- A humanoid of up to 70 kg hangs from a hoist by two slings, one at each shoulder. This part takes one sling.
- Origin: shoulder axis at the chest's outer face; x outward, z up.
- Sling: 20 x 3 mm webbing, pulling straight up at x = 40. One sling alone must hold 1,373 N.
- Below: a round shoulder housing, radius 50 mm out to x = 19.5, bevelled to 45 mm at x = 21.5, then 40 mm. It offers an M5 thread on top at x = 15.5.
- Beside: an 8 mm tab of the chest's side, up to z = 70 and 20 mm wide, with holes for M5 at z = 55 and 65. The tab must not be bent by the sling.
- The arm turns beyond x = 90.
- Two each year.

The pull acts 40 mm out, so something must hold the inner end down. I use the housing for that, not the thin tab: one long M5 goes down through the plate at x = 15.5. It carries 1,373 x 40 / 15.5 = 3.5 kN; an M5 of class 8.8 is proofed to 8.2.

The bolt runs inside the plate's thickness, so the plate is 12 mm. That leaves 3.25 mm on each side of the 5.5 mm hole. This is the weakest section: 20 mm high with 6.5 mm of metal, 33,600 / 433 = 78 MPa, against a yield of about 240.

The slot is 26 x 9 mm, so the webbing lies flat, with 8.5 mm of metal above it. Taken as a beam over the slot's whole length, with the pull in its middle and its corners rounded, that metal sees 8,920 / 121 = 74 MPa, still less than at the bolt. The lower edge steps down past the housing's shoulder, and the outer end tapers off at x = 84.

The loaded webbing bends over the slot's edges on both faces, and sharp ones could cut it and drop the robot. So they have a radius of 3 mm, the webbing's own thickness, and so have the plate's top edges from x = 24 outward. Further in they stay square: the bolt's head is 8.5 mm across, and two roundings would leave it a seat only 6 mm wide. From x = 24 the top also lies 1 mm lower, at z = 69, so that the rounding runs out through the taper and leaves no sharp corner beside the webbing.

Laser cutting gives the whole outline in 6061-T6. The bolt hole and two M5 threads toward the tab are drilled afterwards, and the edges under the webbing are milled round.

The part in FreeCAD (millimetres):

```python
"""Shoulder gusset, drawn lying flat: x outward and y up (the brief's z) from the shoulder axis at the chest's outer face; z runs through the thickness, from one face."""

import math

import FreeCAD as App
import Part
from FreeCAD import Vector

PITCH = {1.6: 0.35, 2: 0.4, 2.5: 0.45, 3: 0.5, 4: 0.7, 5: 0.8}
CLEAR = {1.6: 1.8, 2: 2.4, 2.5: 2.9, 3: 3.4, 4: 4.5, 5: 5.5}
GUSSET = ((0, 50), (0, 70), (54, 70), (84, 47), (84, 41), (23, 41), (23, 50))
GUSSET_SCREWS = (55, 65)
SLING_SLOT, SLING_SLOT_AT = (26, 9), (40, 56)
SLING_EDGE, SLING_TOP = 3, 69  # the radius of the edges that the webbing bends over, and the height of the plate's top above the slot
GUSSET_T, GUSSET_BOLT = 12, 15.5  # a bolt so far out holds it down on the sleeve, so that the sling's pull does not bend the tab
SHOULDER_SLEEVE_D = 100
X = Vector(1, 0, 0)
Y = Vector(0, 1, 0)
Z = Vector(0, 0, 1)


def line(a, b):
    return Part.LineSegment(a, b).toShape()


def arc(a, b, c):
    return Part.Arc(a, b, c).toShape()


def rounded(corners):
    """An outline through corners (x, y, radius)."""
    points = [Vector(x, y, 0) for x, y, _ in corners]
    arcs = []
    for i, (_, _, r) in enumerate(corners):
        p = points[i]
        back = (points[i - 1] - p).normalize()
        ahead = (points[(i + 1) % len(points)] - p).normalize()
        half = back.getAngle(ahead) / 2
        reach = r / math.tan(half)
        middle = p + (back + ahead).normalize() * (r / math.sin(half) - r)
        arcs.append((p + back * reach, middle, p + ahead * reach))
    edges = []
    for i, a in enumerate(arcs):
        edges += [arc(*a), line(a[2], arcs[(i + 1) % len(arcs)][0])]
    return Part.Face(Part.Wire(edges))


def slot(length, width, x, y):
    """A slot's outline, centred on (x, y)."""
    r = width / 2
    s = length / 2 - r
    a, b = Vector(x - s, y - r, 0), Vector(x + s, y - r, 0)
    c, d = Vector(x + s, y + r, 0), Vector(x - s, y + r, 0)
    return Part.Face(Part.Wire([
        line(a, b),
        arc(b, Vector(x + s + r, y, 0), c),
        line(c, d),
        arc(d, Vector(x - s - r, y, 0), a),
    ]))


def holes(shape, places, d, depth):
    """Holes at places (point, direction into the part)."""
    for point, direction in places:
        shape = shape.cut(Part.makeCylinder(d / 2, depth, point, direction))
    return shape


def tapped(shape, places, m, depth):
    """Blind threads, with the tap drill's run-out under them."""
    shape = holes(shape, places, m, depth)
    return holes(shape, places, m - PITCH[m], depth + 2 * PITCH[m])


def tap_depth(m, engaged):
    """The tap's lead goes past the screw's tip."""
    return round(engaged + 1.6 * PITCH[m], 1)


def gusset_bolt():
    """On the gusset's top edge, pointing down."""
    return Vector(GUSSET_BOLT, max(z for _, z in GUSSET), GUSSET_T / 2), -Y


gusset = rounded([(x, z, 3 if x and z > SHOULDER_SLEEVE_D / 2 else 1) for x, z in GUSSET]).extrude(Z * GUSSET_T)
gusset = gusset.cut(slot(*SLING_SLOT, *SLING_SLOT_AT).extrude(Z * GUSSET_T))

# The slot's rims on both faces
rims = []
for edge in gusset.Edges:
    c = edge.CenterOfMass
    if (abs(c.x - SLING_SLOT_AT[0]) < SLING_SLOT[0] / 2
            and abs(c.y - SLING_SLOT_AT[1]) < SLING_SLOT[1]
            and abs(c.z - GUSSET_T / 2) > GUSSET_T / 2 - 0.01):
        rims.append(edge)
gusset = gusset.makeFillet(SLING_EDGE, rims)

# The top is rounded from beside the slot outward; the bolt's head needs the full width
start = SLING_SLOT_AT[0] - SLING_SLOT[0] / 2 - SLING_EDGE
low, high = SLING_TOP - SLING_EDGE, SLING_TOP + SLING_EDGE
bend = SLING_EDGE * math.sqrt(0.5)
p = [Vector(start, y, z) for y, z in (
    (low, -SLING_EDGE),
    (low, 0),
    (low + bend, SLING_EDGE - bend),
    (SLING_TOP, SLING_EDGE),
    (SLING_TOP, GUSSET_T - SLING_EDGE),
    (low + bend, GUSSET_T - SLING_EDGE + bend),
    (low, GUSSET_T),
    (low, GUSSET_T + SLING_EDGE),
    (high, GUSSET_T + SLING_EDGE),
    (high, -SLING_EDGE),
)]
profile = Part.Wire([
    line(p[0], p[1]),
    arc(p[1], p[2], p[3]),
    line(p[3], p[4]),
    arc(p[4], p[5], p[6]),
    line(p[6], p[7]),
    line(p[7], p[8]),
    line(p[8], p[9]),
    line(p[9], p[0]),
])
gusset = gusset.cut(Part.Face(profile).extrude(X * max(x for x, _ in GUSSET)))

gusset = tapped(gusset, [(Vector(0, z, GUSSET_T / 2), X) for z in GUSSET_SCREWS], 5, tap_depth(5, 8))
gusset = holes(gusset, [gusset_bolt()], CLEAR[5], max(z for _, z in GUSSET))

result = gusset.removeSplitter()
Part.show(result)
```
